We need a foot for a small folding mast that carries a satellite receiver on a drone's upper plate. Datum: the upright mast's axis where it meets the plate; the mast folds toward +x.

The mast's stem is 8 mm round, flattened at its lower end, up to z = 20, to a 5 mm tongue. Its hinge axis runs along y at z = 11.5, through a 3.1 mm bore, and its tip reaches 3.6 mm below that axis. The stem must stop upright and again when level. A threaded collar, 11 mm across, runs down the stem and locks it by seating on your part at z = 17.

The plate is 2 mm thick and can be drilled. A cover stands 7 mm from the axis on one side, in y. In a hard landing the receiver pushes sideways with about 1.2 N, 140 mm above the hinge. It stands outdoors. Quantity: 180 a year.

The load is only 0.17 N m, so stiffness, the two stops and the narrow space decide the shape. I mill it from 6061-T6: a base 29 x 12 x 3 mm, which leaves 1 mm to the cover, with a fork 17 mm high on it.

The fork's slot is 5.2 mm wide, 0.1 mm a side over the tongue, between cheeks of 3.4 mm. Its back wall lies 4 mm behind the axis, at the stem's own radius, and stops it upright. Its floor lies 4 mm below the hinge and stops it level. No separate stops are needed.

The cheeks are reamed to 2.98 mm to hold a 3 mm dowel tightly, while the stem's larger bore turns on it. The fork's flat top is the collar's seat.

Two M3 screws stand at x = 10.5 and -10.5, in line with the fold, because there is no room for them at the sides. The rear one's head clears the fork by 0.65 mm, and the folded stem passes above the front one.

CAD program (FreeCAD, mm):

```python
"""Mast foot."""

import FreeCAD as App
import Part
from FreeCAD import Vector

CLEAR = {2.5: 2.9, 3: 3.4, 4: 4.5}
TIGHT = 0.02
FOOT_L = 29
FOOT_W = 12
FOOT_T = 3
FOOT_SCREW = 10.5
FORK_H = 17
MAST_PIVOT = 11.5
STEM_D = 8
STEM_TONGUE = 5
MAST_PIN_D = 3
Z = Vector(0, 0, 1)
Y = Vector(0, 1, 0)


def upright(shape):
    return [e for e in shape.Edges if e.BoundBox.ZLength > 1]


def drill(at, along, d, depth):
    return Part.makeCylinder(d / 2, depth, Vector(*at), along)


def block(x, y, z):
    """A box between the bounds x, y and z."""
    return Part.makeBox(x[1] - x[0], y[1] - y[0], z[1] - z[0], Vector(x[0], y[0], z[0]))


def span(width, middle=0):
    return middle - width / 2, middle + width / 2


back, front, r = -7, 5.5, STEM_D / 2
foot = block(span(FOOT_L), span(FOOT_W), (0, FOOT_T))
foot = foot.makeFillet(3, upright(foot))
foot = foot.fuse(block((back, front), span(FOOT_W), (0, FORK_H))).removeSplitter()

half = STEM_TONGUE / 2 + 0.1
floor = MAST_PIVOT - r
fork = block((-r, front), (-half, half), (floor, floor + FORK_H))  # its back and floor are the two stops
fork = fork.makeFillet(1.3, [e for e in upright(fork) if e.CenterOfMass.x < 0])
foot = foot.cut(fork)

foot = foot.cut(drill((0, -FOOT_W / 2, MAST_PIVOT), Y, MAST_PIN_D - TIGHT, FOOT_W))
for x in (-FOOT_SCREW, FOOT_SCREW):
    foot = foot.cut(drill((x, 0, 0), Z, CLEAR[3], FOOT_T))

result = foot.removeSplitter()
Part.show(result)
```
